- Closes the rear of a robot's wrist housing, where a servo motor's tail sticks out, against rock dust and splashed water.
- The housing's rear face is 160 mm wide and 140 mm high, with a central opening 112 mm square. It can be tapped anywhere.
- A lead channel, 18 mm wide, runs in that face from the opening to 72 mm from the centre, at mid-height on one side.
- The motor is central, with a flange 100 mm square. Its tail, an octagon 98 mm across flats that ends round, 96 mm across, stands 38 mm out of the face. A 1 mm gasket lies under the cover.
- The wrist tilts about a cross axis 75 mm ahead of the face. Everything behind must swing inside a radius of 170 mm, between cheeks at least 170 mm apart.
- It carries no load but knocks, and comes off for motor service.
- Needed: 1,500 a year.

The motor's tail needs a hood, not a plate. I cast it in A356 aluminium in sand, open side down; only the joint face and the screw holes are machined.

Inside it is 43 mm deep, and the tail reaches 37 mm past the gasket, so 6 mm stay free. With 5 mm of wall it ends 48 mm from its joint face. Its rounded, drafted top then swings at about 135 mm from the tilt axis, well inside the 170 allowed.

The flange is 156 × 128 mm, so it covers the end of the lead channel by 6 mm. The housing's face is only 14 mm wide above and below the opening but 24 mm at the sides, so the four M6 screws go there. They sit 40 mm above and below the middle, clear of the channel. Each head has a spot face, as the flange's top stays as cast.

The part in CadQuery (millimetres):

```python
"""Tilt cover. Its joint face is at z = 0, a gasket's 1 mm behind the housing's face; x runs across the housing, z to the rear."""

import cadquery as cq

STOCK = 3
GRIP = 8  # the heads bear grip above the joint face


def slab(w, h, r, levels):
    """A drafted, crowned body: the rounded rectangle at levels (z, inset)."""
    outlines = [
        cq.Sketch()
        .rect(w - 2 * inset, h - 2 * inset)
        .vertices()
        .fillet(r - inset)
        .reset()
        .moved(cq.Location((0, 0, z)))
        for z, inset in levels
    ]
    return cq.Workplane("XY").placeSketch(*outlines).loft(ruled=True)


# The outside, as cast: the flange and the hood over the motor's tail.
flange = slab(156, 128, 14, ((-STOCK, 0), (GRIP + 2, 0.5)))
hood = slab(122, 122, 28, ((0, 0), (42, 1.5), (48, 8)))
skin = flange.union(hood)

room = slab(112, 112, 23, ((-10, 0), (39, 2), (43, 6)))

# The joint face, milled
joint = cq.Workplane("XY", origin=(0, 0, -25)).box(180, 150, 25, centered=(True, True, False))

piece = skin.cut(room).cut(joint)

# The clearance holes over the joint face, spot-faced to the heads' seat
result = (
    piece.copyWorkplane(cq.Workplane("XY", origin=(0, 0, GRIP + 2)))
    .rarray(138, 80, 2, 2)
    .cboreHole(6.6, 12, 2)
)
```
